- This part carries a small roller that steadies a toothed belt, and lets it be drawn in against the belt.
- Datum: the roller's axis, and the flat housing face on which the part slides.
- Roller: 14 mm across, 20.4 mm long, on a fixed 4 mm pin. Belt: 20 mm wide, 3.8 mm thick, from 4 to 24 mm above the face. It passes behind the roller.
- Draw screw: M4, 14 mm above the face, pulling straight back from the axis.
- Guide: an M3 screw in the face, 15.5 mm behind the axis.
- Travel: 1 mm in, ended by a stop 27 mm behind the axis, and 2 mm out.
- A pulley rim, 104 mm across, is centred 66 mm below and 35 mm behind the axis.
- Load: up to 93 N outward. Indoors, ten a year.

The belt has to pass between the roller and the draw screw, so the part is a fork: two cheeks with the roller near their tips and a 6.4 mm wall behind the belt. The opening is 21 mm wide, and the cheeks are 3.5 and 4.5 mm thick.

At 93 N the thinnest section of the cheeks, beside the guide slot, sees about 1 MPa of plain tension. The back wall sees more: pulled at its middle between cheeks 25 mm apart, it bends with up to 93 x 25 / 4 = 580 N mm, which is about 7 MPa beside the nut pocket. Solid PLA is ample, even though it is printed on its back and the pull crosses the layers. That position stands the cheeks upright, and both pin holes are then reamed in line to hold the pin tight.

An M4 nut sits in a pocket on the inside of the back wall, so the draw screw pulls it against 3.2 mm of plastic. The slot for the guide screw goes through both cheeks. It is wide enough in the outer one to pass the head, which bears inside the inner cheek. At 18 mm high, the fork clears the pulley's rim by more than 5 mm.

The model, in CadQuery:

```python
"""Tensioner fork."""

import cadquery as cq

LEAD = 0.5  # lead-in chamfer
METAL_PRESS = 0.02
CLEAR = {3: 3.4, 4: 4.5, 5: 5.5}
NUT_AF, NUT_DEEP = 7.3, 3.2  # pocket of an M4 nut
PIN_D = 4
PIN_HOLE = PIN_D - METAL_PRESS
HOUSING_OUT = 6
BELT_W = 20
BELT_Y = 10
TEETH_FROM, PULLEY_FACE = BELT_Y - LEAD, BELT_Y + BELT_W + LEAD
FORK_BACK, FORK_WALL, FORK_GUIDE, FORK_IN, FORK_OUT = -26, 6.4, -15.5, HOUSING_OUT, 35  # x from the roller
DRAW_Y = BELT_Y + BELT_W / 2
DRAW_OUT = 2
FORK_SLOT = 11


def at_y(y):
    """Sketch in x, z; extrude toward -y."""
    return cq.Workplane("XZ", origin=(0, y, 0))


def block(x0, x1, y0, y1, z0, z1):
    return cq.Workplane("XY", origin=(x0, y0, z0)).box(x1 - x0, y1 - y0, z1 - z0, centered=False)


FORK_GUIDE_Y = FORK_IN + 1.7  # where the guide screw's head bears


def make_tensioner_fork():
    """About the roller's axis, with the housing face at y = 6. Turned over, it also fits a housing of the opposite hand."""
    fork = (
        block(FORK_BACK, 9, FORK_IN, FORK_OUT, -9, 9)
        .edges("|Y and <X").fillet(2)
        .edges("|Y and >X").fillet(8.5)
        .faces(">Y").edges().chamfer(1)
        .cut(block(FORK_BACK + FORK_WALL, 10, TEETH_FROM, PULLEY_FACE, -10, 10))
    )
    for width, y in ((CLEAR[3], FORK_IN), (6, FORK_GUIDE_Y)):
        fork = fork.cut(
            at_y(FORK_OUT)
            .center(FORK_GUIDE - DRAW_OUT + FORK_SLOT / 2, 0)
            .slot2D(FORK_SLOT + width, width)
            .extrude(FORK_OUT - y)
        )
    pin_hole = at_y(FORK_OUT).circle(PIN_HOLE / 2).extrude(FORK_OUT - FORK_IN)
    draw_hole = (
        cq.Workplane("YZ", origin=(FORK_BACK, DRAW_Y, 0))
        .circle(CLEAR[4] / 2)
        .extrude(FORK_WALL)
    )
    nut_pocket = (
        cq.Workplane("YZ", origin=(FORK_BACK + FORK_WALL, DRAW_Y, 0))
        .transformed(rotate=(0, 0, 30))
        .polygon(6, NUT_AF, circumscribed=True)
        .extrude(-NUT_DEEP)
    )
    return fork.cut(pin_hole).cut(draw_hole).cut(nut_pocket)


result = make_tensioner_fork()
```
